Coating powder enters a 100 kV spray gun at the rear and travels through this straight part to a bent PTFE liner, 12 mm outside and 10 mm inside. Distances run from the front stop in the gun's printed barrel, where the liner arrives and reaches 10 mm further back. The barrel's bore is 16.4 mm for the first 26 mm and no narrower behind that. At 200.8 mm a rear cap narrows from 16.4 to 13.4 mm and ends at 203 mm. Behind it a 16 mm powder hose is attached. Air must not leak forward round the outside; a 13 × 2 mm O-ring is available. Powder abrades and tends to cake; the part is pulled out for cleaning. Twenty a year.

Powder cakes wherever it meets a step or a sticky wall. The tube is PTFE with a 10 mm bore, the same as the liner's, and the liner sits in a 12 mm socket 10 mm deep, so the two bores run on flush.

Extruded tube of 16 mm outside slides into the barrel with 0.2 mm all round. The O-ring groove lies 17 mm from the front, behind the socket: there 1.6 mm of wall remains under it, while over the socket it would be 0.6 mm. The groove is 13.2 mm across, which squeezes the 2 mm ring to 1.6 mm in the barrel's narrow bore.

At 200 mm the tube steps down to 13 mm. The rear cap holds that shoulder with 0.8 mm of end play, so no glue is needed and the tube pulls out. The neck goes on for 14 mm, with a shallow groove, to take the hose. With a plain bore it would end in a flat ring 0.9 mm wide, a step that faces the powder coming out of the hose, and powder would cake there. So the last 4 mm of its bore open in a cone from 10 to 11.4 mm, which leaves an edge of 0.2 mm.

The part in build123d (millimetres):

```python
"""Powder tube. Z runs back along its axis from the gun's tip; the barrel's front stop is at z = 240."""

from math import radians, tan
from build123d import *

DRILL_POINT = 118


def groove(d, bottom, z, width, *corner):
    return [(d, z - width / 2, *corner), (bottom, z - width / 2), (bottom, z + width / 2), (d, z + width / 2, *corner)]


POWDER_L = 452
TUBE_D = 16
TUBE_FRONT = 240
TUBE_SHOULDER = 440
LINER_D = 12
LINER_SOCKET = 10
PRINT_PLAY = 0.4
SQUEEZED_CORD = 1.6
CORD_GROOVE_W = 2.7
TUBE_BORE, TUBE_SEAL_Z = 10, TUBE_FRONT + 17
TUBE_MOUTH_D, TUBE_MOUTH_L = 11.4, 4  # the bore opens to a thin edge in the hose, so no step faces the powder
POWDER_TUBE = ([(TUBE_D, TUBE_FRONT, -1), *groove(TUBE_D, TUBE_D + PRINT_PLAY - 2 * SQUEEZED_CORD, TUBE_SEAL_Z, CORD_GROOVE_W), (TUBE_D, TUBE_SHOULDER),
                (13, TUBE_SHOULDER), *groove(13, 12, POWDER_L - 4, 3), (13, POWDER_L + 2, -0.6)],
               [(LINER_D, TUBE_FRONT, -0.4), (LINER_D, TUBE_FRONT + LINER_SOCKET), (TUBE_BORE, TUBE_FRONT + LINER_SOCKET),
                (TUBE_BORE, POWDER_L + 2 - TUBE_MOUTH_L), (TUBE_MOUTH_D, POWDER_L + 2)])


def outline(rows):
    """The closed polygon through rows (u, v, corner) as a face, with its corners rounded or chamfered."""
    with BuildSketch() as sketch:
        with BuildLine():
            Polyline(*[row[:2] for row in rows], close=True)
        make_face()
        for u, v, corner in (row for row in rows if len(row) == 3):
            vertex = sketch.vertices().sort_by_distance((u, v, 0))[0]
            fillet(vertex, corner) if corner > 0 else chamfer(vertex, -corner)
    return sketch.sketch


def half_section(outside, inside):
    return Plane.XZ * outline([(d / 2, *rest) for d, *rest in (*outside, *reversed(inside))])


def hole_cutter(holes):
    steps = [(holes.d, holes.tap or holes.ream), (holes.core, holes.depth)] if 0 < (holes.tap or holes.ream) < holes.depth else [(holes.d, holes.depth)]
    rows, z = ([(holes.sink, 0)], (holes.sink - holes.d) / 2) if holes.sink else ([], 0)
    for d, end in ([holes.bore] if holes.bore else []) + steps:
        rows, z = rows + [(d, z), (d, end)], end
    point = 0 if holes.through or holes.flat else holes.core / 2 / tan(radians(DRILL_POINT / 2))
    with BuildPart() as cutter:
        revolve(half_section(rows, [(0, 0), (0, z + point)]), Axis.Z)
    return cutter.part


def drill(*tables):
    for holes in tables:
        cutter = hole_cutter(holes)
        with Locations(*[Plane(spot, z_dir=way) for spot, way in holes.spots]):
            add(cutter, mode=Mode.SUBTRACT)


def turned(profile, *tables):
    with BuildPart() as piece:
        revolve(half_section(*profile), Axis.Z)
        drill(*tables)
    return piece.part


result = turned(POWDER_TUBE)
```
